- The sliding blade of a DN150 valve: it cuts through pulp and shuts off 10 bar from either side.
- Heights from the pipe's axis, valve shut; the bore is 150 mm.
- Rubber seat: a U whose inner edge lies 75 mm below the axis, with legs 162.4 mm apart and 67.2 mm corners. The blade should press 0.8 mm into it all round.
- Plastic guides on both sides, faces 9.3 mm apart, supporting the blade round the bore from about 76.5 mm radius, except for 36° each side of the bottom, where they leave it free.
- Rubber gland lips at 140 mm, which the blade slides through for the whole 152 mm stroke.
- Drive: an 11.95 mm pin at 202 mm, in a fork with a 9.6 mm slot whose floor is at 217 mm.
- Loads: about 32 kN of line pressure across the face; 9.3 kN along the blade.
- Wet, abrasive, up to 80 °C. 1,500 a year.

The guides leave room for 9 mm with 0.15 mm of float on each side. As a round plate supported all round it would see 1.24 × 1 × (76.5/9)² = 90 MPa at 10 bar. But the guides leave 72° open at the bottom, so the lower edge must also carry a fifth of the 18.4 kN on that circle across a 90 mm gap: 3,680 × 90 / 8 = 41,400 N·mm, which adds 68 MPa in the lowest 45 mm of the blade. Together that is about 158 MPa, below the yield of 316, which is about 180 MPa at 80 °C. 316 also stands the stock.

The outline follows the seat 0.8 mm larger: 164 mm wide, with 68 mm corners and its end 75.8 mm below the axis. The end is bevelled at 45° from both faces to cut fibres, down to a 2 mm land; a sharp edge would cut the seat. The bevels run out up the sides, where the edges are rounded 1 mm to spare the gland.

I laser cut the blank from 10 mm plate with stock on the rim, mill rim and bevels, and grind both faces to thickness, since the float and the gland depend on it.

The top ends at 216 mm, 1 mm short of the fork's floor. That leaves 8 mm above the 12 mm pin hole: 9,300 / (2 × 8 × 9) = 65 MPa in shear.

The model, in FreeCAD:

```python
"""Gate. The bevels are widest at the bottom and run out at the sides."""

import FreeCAD as App
import Part
from FreeCAD import Vector

BORE = 150
CORNER_R = 5
EDGE_SQUEEZE = 0.8
GATE_TOP = 216
GATE_HEAD_W = 144
GATE_T, GATE_W, GATE_END_R, GATE_SHOULDER = 9, 164, 68, (156, 172)  # ground from 10 mm plate
RIM_ROUND, BEVEL_LAND = 1, 2  # the rim is milled and rounded; the end is bevelled at 45 degrees from both faces
PIN_Y = 202
PIN_D = 12
GATE_TIP, BEVEL_W = BORE / 2 + EDGE_SQUEEZE, (GATE_T - BEVEL_LAND) / 2


def u_shape(out, top, thickness):
    """The shut gate's outline up to a height, grown by out."""
    shape = outline([(GATE_W / 2 + out, -GATE_TIP - out), (GATE_W / 2 + out, top)])
    return plate(shape, thickness, -GATE_TIP - out, GATE_END_R + out)


def outline(side):
    """A polygon from its right half, given from the bottom up."""
    points = [*side, *[(-x, y) for x, y in reversed(side)], side[0]]
    return Part.Face(Part.makePolygon([Vector(x, y, 0) for x, y in points]))


def plate(face, thickness, corner_y, radius):
    """A plate centred on z = 0, with its corners at corner_y rounded."""
    solid = face.translated(Vector(0, 0, -thickness / 2)).extrude(Vector(0, 0, thickness))
    corners = [
        e
        for e in solid.Edges
        if abs(e.CenterOfMass.z) < 1e-4 and abs(e.CenterOfMass.y - corner_y) < 1e-4
    ]
    return solid.makeFillet(radius, corners)


def rim(solid):
    """The edges around both faces of a plate."""
    return [e for e in solid.Edges if abs(e.CenterOfMass.z) > 1e-4]


def gate_blank(stock):
    # the shoulder's slope runs on past the gate's sides
    shoulder_x = GATE_W - GATE_HEAD_W / 2
    blade = outline(
        [
            (shoulder_x, -GATE_TIP - stock),
            (shoulder_x, 2 * GATE_SHOULDER[0] - GATE_SHOULDER[1]),
            (GATE_HEAD_W / 2, GATE_SHOULDER[1]),
            (GATE_HEAD_W / 2, GATE_TOP),
        ]
    )
    return plate(blade, 2 * GATE_T, GATE_TOP, CORNER_R)


# the knife's blunt edge is narrower than the land and stays clear of the gate
knife_edge = BEVEL_LAND / 2
knife = u_shape((GATE_T - knife_edge) / 2, 2 * GATE_TOP, 2 * GATE_T)
knife = knife.makeChamfer(GATE_T - knife_edge / 2, rim(knife))
knife.translate(Vector(0, BEVEL_W, 0))

blank = gate_blank(1)

gate = u_shape(0, GATE_TOP + CORNER_R, GATE_T)
gate = gate.makeFillet(RIM_ROUND, rim(gate))
gate = gate.common(blank).common(knife)
gate = gate.cut(Part.makeCylinder(PIN_D / 2, 2 * GATE_T, Vector(0, PIN_Y, -GATE_T)))

result = gate
Part.show(result)
```
